- Joins a robot's forearm to the reducer that rolls it. z counts up from the forearm's top, angles from one of its screws.
- Forearm: 70 bore; four M5 threads on an 81 circle; 4 mm dowel on that circle at 45°.
- Reducer output at z = 67, facing down: 54 across, 4 proud; twelve M3 threads on a 40 circle from 15°; 3 mm dowel at 150°. Its input shaft, 24 across, spins inside it and reaches down to z = 66.
- Reducer housing above: 64 body down to z = 71, 84 flange with screw heads down to z = 77. The fixed mount begins at z = 87.
- A cable tube snaps through a 19 hole in a 4.5 web.
- An M4 plug sits in the skirt's side at 180°, z = 80.5. On top at 45° is a notch for the 3 mm key that sets the joint's zero; the mount has its fellow.
- Order: first screwed to the forearm from above, then to the reducer from below, through the forearm.
- Loads: 35 N·m of bending, 43 N·m of twist.
- Drips must stay out of the gap at the mount. 400 a year.

Screw access shapes this part more than strength does: 35 N·m gives under 1 MPa in a tube of this size.

It is a hollow spool, turned from 6061 bar in two chuckings, then milled, tumbled and painted. An 8 mm web carries the reducer's twelve screws. Below it the bore is 62 mm, wide enough for a long driver to reach them from the forearm's side. Round the tube's hole the web is thinned to 4.5 mm for the snap, which also keeps it clear of the spinning shaft.

The M5 screws stand in four pockets above a 10 mm foot. From the top a 9 mm hole leads into each pocket, so the 8.5 mm heads and a straight driver go in directly.

The top is a skirt of 91 mm inside and 11 mm deep. It surrounds the reducer's 84 mm flange and ends 1 mm from the mount. That narrow gap holds back drips but is no seal, so it is to be tested. Left open, the four 9 mm holes lead round it: with the forearm level or raised, drips run from a pocket into the skirt. So once its screw is tight, each hole gets a plug of 10 mm EPDM cord, cut 10 mm long and pushed in with soapy water, flush with the skirt's floor. Squeezed to 9 mm, it fills 12 mm of the hole's 25 and holds by its own grip. It has no rim, since the skirt's wall stands only 0.5 mm from the hole. The spool is 89 mm long with its 3 mm spigot, 99 mm across at the top, and waisted between its ends.

CAD program (CadQuery, mm):

```python
"""Neck. Its foot stands on the forearm at z = 0."""

import math
import cadquery as cq

FOREARM = 400
LEAD_IN = 0.5
FIT = 0.04  # play of a pilot, added to the bore or taken off the spigot
PRESS = 0.02  # a seat is so much under its pin; a dowel's other hole is as much over
PILOT_DEEP = 3
MARK_WIDE, MARK_DEEP = 3, 2  # zero marks: at a joint's zero a 3 mm key drops into a notch on each of its links
CLEAR = {3: 3.4, 5: 5.5}
HOLLOW_17 = dict(body=64, out=20, shaft=24, out_d=54, out_pcd=40, out_screws=12, dowel=(3, 12))
J4_TUBE = (14.5, 17, 19)
TUBE_WEB = 4.5
ELBOW_Z = (-66, 72)
MOUNT_THICK = 9
NECK_D, NECK_WAIST, NECK_FOOT_D, NECK_BAND, NECK_FLANGE = 99, 90, 97, 12, 10
NECK_WEB = 8
NECK_BORE = 62
NECK_PILOT = 70
NECK_PCD = 81
NECK_POCKET_WIDE, NECK_POCKET_HIGH, NECK_POCKET_R = 13, 40, 35.5
NECK_SKIRT, NECK_ACCESS = (91, 11), 9  # a hole from the skirt's floor to each pocket lets screw and driver straight in, and is then plugged with 10 mm rubber cord
NECK_DOWEL, NECK_PLUG_Z = (4, 14), 80.5
FORE_HIGH = 238
J4_SEAT_Z = ELBOW_Z[0] - MOUNT_THICK
J4_OUTPUT_Z = J4_SEAT_Z - HOLLOW_17["out"]
NECK_LONG = FOREARM - FORE_HIGH + J4_SEAT_Z - 1
NECK_WEB_Z = FOREARM - FORE_HIGH + J4_OUTPUT_Z


def drilled(z, pcd, count, d, deep, start=0):
    """A ring of cylinders that hang below z."""
    return (
        cq.Workplane("XY", origin=(0, 0, z))
        .polarArray(pcd / 2, start, 360, count)
        .circle(d / 2)
        .extrude(-deep)
    )


def blind(d, deep):
    """A hole up from z = 0 that ends in the point of a 140 degree drill."""
    tip = d / 2 * math.tan(math.radians(20))
    return (
        cq.Workplane("XZ")
        .polyline([(0, 0), (d / 2, 0), (d / 2, deep), (0, deep + tip)])
        .close()
        .revolve(360, (0, 0, 0), (0, 1, 0))
    )


def neck_pocket():
    return (
        cq.Workplane("YZ", origin=(NECK_POCKET_R, 0, NECK_FLANGE + NECK_POCKET_HIGH / 2))
        .rect(NECK_POCKET_WIDE, NECK_POCKET_HIGH)
        .extrude(NECK_D / 2)
        .edges("|X")
        .fillet(2.2)
    )


web, skirt, spigot = NECK_WEB_Z - NECK_WEB, NECK_LONG - NECK_SKIRT[1], NECK_PILOT / 2 - FIT / 2
waist = (NECK_LONG - NECK_BAND + NECK_FLANGE) / 2
tube, pilot = J4_TUBE[2] / 2, HOLLOW_17["out_d"] / 2 + FIT / 2
body, shaft = HOLLOW_17["body"] / 2 + 1, HOLLOW_17["shaft"] / 2 + 1.5

# (radius, z) outline
outline = [
    (tube, web + LEAD_IN),
    (tube + LEAD_IN, web),
    (NECK_BORE / 2, web),
    (NECK_BORE / 2, -3),
    (spigot - LEAD_IN, -3),
    (spigot, -3 + LEAD_IN),
    (spigot, 0),
    (NECK_FOOT_D / 2 - LEAD_IN, 0),
    (NECK_FOOT_D / 2, LEAD_IN),
    (NECK_FOOT_D / 2, NECK_FLANGE),
    (NECK_WAIST / 2 - 1, waist),
    (NECK_D / 2, NECK_LONG - NECK_BAND),
    (NECK_D / 2, NECK_LONG - LEAD_IN),
    (NECK_D / 2 - LEAD_IN, NECK_LONG),
    (NECK_SKIRT[0] / 2, NECK_LONG),
    (NECK_SKIRT[0] / 2, skirt),
    (body, skirt),
    (body, NECK_WEB_Z + PILOT_DEEP),
    (pilot + LEAD_IN, NECK_WEB_Z + PILOT_DEEP),
    (pilot, NECK_WEB_Z + PILOT_DEEP - LEAD_IN),
    (pilot, NECK_WEB_Z),
    (shaft, NECK_WEB_Z),
    (shaft, web + TUBE_WEB),
    (tube, web + TUBE_WEB),
]
profile = (
    cq.Sketch()
    .polygon(outline + outline[:1])
    .vertices(cq.selectors.NearestToPointSelector((NECK_WAIST / 2 - 1, waist, 0)))
    .fillet(170)
)
neck = cq.Workplane("XZ").placeSketch(profile).revolve(360, (0, 0, 0), (0, 1, 0))

# reducer's output face: screws, and the dowel between two of them
neck = neck.cut(drilled(NECK_WEB_Z, HOLLOW_17["out_pcd"], HOLLOW_17["out_screws"], CLEAR[3], NECK_WEB, start=15))
neck = neck.cut(drilled(NECK_WEB_Z, HOLLOW_17["out_pcd"], 1, HOLLOW_17["dowel"][0] - PRESS, NECK_WEB, start=150))

# foot screws, with their pockets and access holes
for angle in range(0, 360, 90):
    neck = neck.cut(neck_pocket().rotate((0, 0, 0), (0, 0, 1), angle))
neck = neck.cut(drilled(NECK_FLANGE, NECK_PCD, 4, CLEAR[5], NECK_FLANGE))
neck = neck.cut(drilled(skirt, NECK_PCD, 4, NECK_ACCESS, skirt - NECK_FLANGE - NECK_POCKET_HIGH + 1))

# foot dowel
dowel = blind(NECK_DOWEL[0] + PRESS, NECK_DOWEL[1] / 2 + 1)
neck = neck.cut(dowel.translate((NECK_PCD / 2, 0, 0)).rotate((0, 0, 0), (0, 0, 1), 45))

# plug hole through the rear of the skirt
neck = neck.cut(cq.Workplane("YZ", origin=(-NECK_D / 2, 0, NECK_PLUG_Z)).circle(2).extrude(7))

# zero mark
mark_long = 5
notch = (
    cq.Workplane("XY", origin=(NECK_D / 2 - 1.5 + mark_long / 2, 0, NECK_LONG - MARK_DEEP))
    .slot2D(mark_long + MARK_WIDE, MARK_WIDE)
    .extrude(MARK_DEEP + 1)
    .rotate((0, 0, 0), (0, 0, 1), 45)
)
neck = neck.cut(notch)

result = neck
```
